A long suction pad for metal-faced building panels needs a seal that encloses at least 640 cm² and closes on slightly uneven faces, in rain and dust. It is fixed under a round-ended plate of 800 × 120 mm, round a retainer of 756 × 76 mm whose top lies 7 mm below the plate and whose friction mat ends 18 mm below it; the vacuum must pull the panel against that mat. Four 19 mm steps pass up to the plate on its centre line at ±186 and ±340 mm from the middle, and an 18 mm welded socket sits at +252 mm; six pads on each of 150 lifters make 900 seals a year.

The seal must touch first and then give way. It is 26 mm high, so its lip stands 8 mm beyond the mat, and vacuum squeezes it by 31 %. Closed-cell EPDM sponge does this softly: at about 0.07 MPa over the rim's mean width of 12 mm it takes some 1.4 kN, while the pad pulls 5 kN at -0.7 bar.

The lip is 6 mm wide at the panel and encloses 709 cm². Upward the rim thickens to about 17 mm, which keeps it from folding under. The outer side leans 6 mm inward toward the lip.

A 7 mm web covers the whole back, so the glue has the full face to hold. It has 20 mm holes for the steps and a 24 mm hole that clears the socket's weld.

At 900 a year a two-part mould pays. Both sides taper toward the lip, so the seal draws out, and the mould parts at the back, where flash can't spoil the lip.

CAD program (CadQuery, mm):

```python
"""Pad seal. Closed-cell EPDM sponge, bonded to the plate all over its back. Vacuum squeezes the rim by 31 %. z = 0 is the lip; the back meets the plate at z = 26."""

import cadquery as cq

BOSS_D = 18
PAD_L = 800
PAD_W = 120
SEAL_H = 26
STUD_XS = (-340, -186, 186, 340)
PORT_X = 252
SEAL_RIM, SEAL_LEAN, SEAL_LIP, SEAL_ROOT, SEAL_WEB = 1, 6, 6, 20, 7
STUD_COLLAR = 19


def slot_loft(inset_0, inset_1, height):
    return (
        cq.Workplane("XY")
        .slot2D(PAD_L - 2 * inset_0, PAD_W - 2 * inset_0)
        .workplane(offset=height)
        .slot2D(PAD_L - 2 * inset_1, PAD_W - 2 * inset_1)
        .loft(ruled=True)
    )


body = slot_loft(SEAL_RIM + SEAL_LEAN, SEAL_RIM, SEAL_H)
cavity = slot_loft(SEAL_RIM + SEAL_LEAN + SEAL_LIP, SEAL_ROOT, SEAL_H - SEAL_WEB)

seal = (
    body.cut(cavity)
    .faces(">Z")
    .workplane(origin=(0, 0, SEAL_H))
    .pushPoints([(x, 0) for x in STUD_XS])
    .hole(STUD_COLLAR + 1)
    .faces(">Z")
    .workplane(origin=(PORT_X, 0, SEAL_H))
    .hole(BOSS_D + 2 * 3)  # room for the weld
)

result = seal
```
